The upper blocks of a desk robot are bolted through the thin plastic roof of its base. This piece backs that roof from inside.

Datum: middle of the base (x right, y rearward), z from its underside.

- The roof's inside is at z 63. Space runs over x ±100.5 and from y -33.5; entry is from the rear.
- Four M3 bolts from above at x ±17, y -19 and 15.
- M2.5 screws through the roof at (±95, ±26) and (±46, -23).
- Lead openings in the roof: 14 mm at (0, -2), 10.5 mm at (21, -2).
- The back panel's inside is at y 34.5. Its upper screw, M2.5, is at x -26, z 54.5, between air slots that leave x -38 to 3 free.
- A 5 N press 141 mm above the base: 0.7 N·m.
- Weight this high makes the robot tip; keep it light.
- 150 a year.

One laser-cut sheet of 5052-H32, 1.5 mm thick, takes every thread as a clinched nut. The M2.5 and M3 nuts share one 4.2 mm hole size.

Under a press from the front, the weakest section runs through both lead holes, where 29.5 mm of the middle web is left. If the whole 0.7 N·m crosses it, the stress is 6 × 705 / (29.5 × 1.5²) = 64 MPa. A press from the side bends the sheet across its windows, where the screw holes at x ±46 leave only 20.3 mm: 6 × 705 / (20.3 × 1.5²) = 93 MPa at most, against a yield near 190 MPa.

Two windows, 60 × 40 and 56 × 40 mm, lie outside the middle web and take out about 19 g. The lead holes are 2 mm wider than those in the roof, so leads that hang straight touch plastic and not cut metal. A lead drawn aside by more than about 34° still meets the sheet's lower edge, so both holes must be deburred there.

For the back panel's upper screw, a 14 mm wide tab at x -26 is bent down with an inside radius of 1.5 mm, equal to the sheet. It lies against the panel between the air slots. Its nut hole keeps 3.4 mm from the bend and from the tab's end.

The part in CadQuery (millimetres):

```python
"""Roof plate. Carries the tower."""

import math

import cadquery as cq

WALL = 2  # printed walls
CABLE_WAY = 10.5  # the roof's smaller lead opening
BASE_D = 72
BASE_H = 65
ROOF_SCREWS = [(x * s, y) for x, y in ((95, -26), (95, 26), (46, -23)) for s in (-1, 1)]
TOWER_Y = -2  # axis of the tower, which is the upper blocks
TOWER_BOLT = 17
TOWER_HOLE = 14
HARNESS_X = 21  # the harness enters the tower beside its axis
CHASSIS_L, CHASSIS_T, CHASSIS_BEND, CHASSIS_FRONT = 200, 1.5, 1.5, -33
WEB_Y = BASE_D / 2 - CHASSIS_T  # inside of the back panel
TAB_AT, TAB_W, TAB_END = (-26, 54.5), 14, 49
ROOF_WINDOWS = [(-57, 5, 60, 40), (59, 5, 56, 40)]
CLINCH_HOLE = 4.2


def corners(dx, dy, about=(0, 0)):
    return [(about[0] + s * dx, about[1] + t * dy) for s in (-1, 1) for t in (-1, 1)]


TOWER_BOLTS = corners(TOWER_BOLT, TOWER_BOLT, (0, TOWER_Y))

top, outer = BASE_H - WALL, CHASSIS_BEND + CHASSIS_T
centre = (WEB_Y - outer, top - outer)
roof = cq.Workplane("XY", origin=(0, 0, top))
back = cq.Workplane("ZX", origin=(TAB_AT[0], WEB_Y, TAB_AT[1]))

plate = (
    cq.Workplane("XY", origin=(0, CHASSIS_FRONT, top - CHASSIS_T))
    .box(CHASSIS_L, centre[0] - CHASSIS_FRONT, CHASSIS_T, centered=(True, False, False))
    .edges("|Z")
    .fillet(1)
)
for x, y, length, width in ROOF_WINDOWS:
    window = (
        cq.Workplane("XY", origin=(x, y, top - CHASSIS_T))
        .box(length, width, CHASSIS_T, centered=(True, True, False))
        .edges("|Z")
        .fillet(5)
    )
    plate = plate.cut(window)

# The tab bends down from the rear edge
diagonal = math.sqrt(0.5)
tab = (
    cq.Workplane("YZ", origin=(TAB_AT[0], 0, 0))
    .moveTo(WEB_Y - CHASSIS_T, TAB_END)
    .lineTo(WEB_Y, TAB_END)
    .lineTo(WEB_Y, centre[1])
    .threePointArc(
        (centre[0] + outer * diagonal, centre[1] + outer * diagonal),
        (centre[0], top),
    )
    .lineTo(centre[0], top - CHASSIS_T)
    .threePointArc(
        (centre[0] + CHASSIS_BEND * diagonal, centre[1] + CHASSIS_BEND * diagonal),
        (WEB_Y - CHASSIS_T, centre[1]),
    )
    .close()
    .extrude(TAB_W / 2, both=True)
)

result = (
    plate.union(tab)
    .copyWorkplane(roof)
    .pushPoints(ROOF_SCREWS + TOWER_BOLTS)
    .hole(CLINCH_HOLE, CHASSIS_T)
    .copyWorkplane(back)
    .hole(CLINCH_HOLE, CHASSIS_T)
    .copyWorkplane(roof)
    .pushPoints([(0, TOWER_Y)])
    .hole(TOWER_HOLE + 2, CHASSIS_T)
    .copyWorkplane(roof)
    .pushPoints([(HARNESS_X, TOWER_Y)])
    .hole(CABLE_WAY + 2, CHASSIS_T)
)
```
